A warehouse tugger hooks onto a cart by raising a round pin through the cart's catch. Heights are from the floor, with the pin down.
- The catch is made for a 30 mm pin. The pin's top is at 286 when down, and it rises by 50.
- It slides in a PTFE-lined guide with a 30 mm bore, from 201 to 273, and through a rubber wiper above.
- Below, it is fixed in a lifting block from 86 to 111 high, with a 24 mm through bore. Springs pull the block up and a crank pushes it down.
- A snatching cart pulls sideways with 2,600 N, at worst 61.5 mm above the guide.
- It must come out of the block for service.
- Many strokes a day, in dust; 120 a year.

Strength is not the difficulty: 2,600 N × 61.5 mm on a 30 mm section is only 61 MPa. Wear is, since the catch rubs the same surface that must then slide through a PTFE lining and a wiper. I therefore take hardened shaft steel and grind the whole shank to 29.95 mm, which leaves 0.05 mm of play in the guide.

The lower end is turned to 23.95 mm for the block's bore. The step makes a shoulder that stands on the block's top, so the springs lift the pin through steel on steel.

The foot is 24 mm long in a block of 25. It ends 1 mm short, and a washer and screw in its M10 thread pull the shoulder down tight. Undone from below, they release the pin upward.

A 2 mm chamfer at the top helps it find the hole.

CAD program (CadQuery, mm):

```python
"""Tow pin. Its shoulder stands on the block, and a screw from below holds it there.
z = 0 is the block's underside, 86 above the floor with the pin down."""

import cadquery as cq

RUNNING = 0.05
PIN_D = 30
PIN_L = 200
PIN_FOOT = (24, 24)  # diameter and length of its seat in the block
BLOCK_H = 25
PITCH = {3: 0.5, 4: 0.7, 5: 0.8, 6: 1, 8: 1.25, 10: 1.5, 12: 1.75, 20: 2.5}
DRILL_POINT = 0.3


def core(m):
    """The tap drill for a coarse thread."""
    return round(m - PITCH[m] + 0.01, 1)


def tapped(m, depth):
    """A blind thread, drilled three pitches deeper."""
    d, drilled = core(m), depth + 3 * PITCH[m]
    return (
        cq.Workplane("XZ")
        .polyline([
            (0, 0),
            (m / 2, 0),
            (m / 2, depth),
            (d / 2, depth),
            (d / 2, drilled),
            (0, drilled + DRILL_POINT * d),
        ])
        .close()
        .revolve(360, (0, 0), (0, 1))
    )


AXLE_THREAD = 20
PIN_END = BLOCK_H - PIN_FOOT[1]

foot, shank = PIN_FOOT[0] - RUNNING, PIN_D - RUNNING
pin = (
    cq.Workplane("XY", origin=(0, 0, BLOCK_H))
    .circle(shank / 2)
    .extrude(PIN_L - BLOCK_H)
    .faces("<Z").chamfer(0.5)
    .faces(">Z").chamfer(2)
)
seat = (
    cq.Workplane("XY", origin=(0, 0, PIN_END))
    .circle(foot / 2)
    .extrude(PIN_FOOT[1])
    .faces("<Z").chamfer(1)
)
pin = pin.union(seat).cut(tapped(10, AXLE_THREAD).translate((0, 0, PIN_END)))

result = pin
```
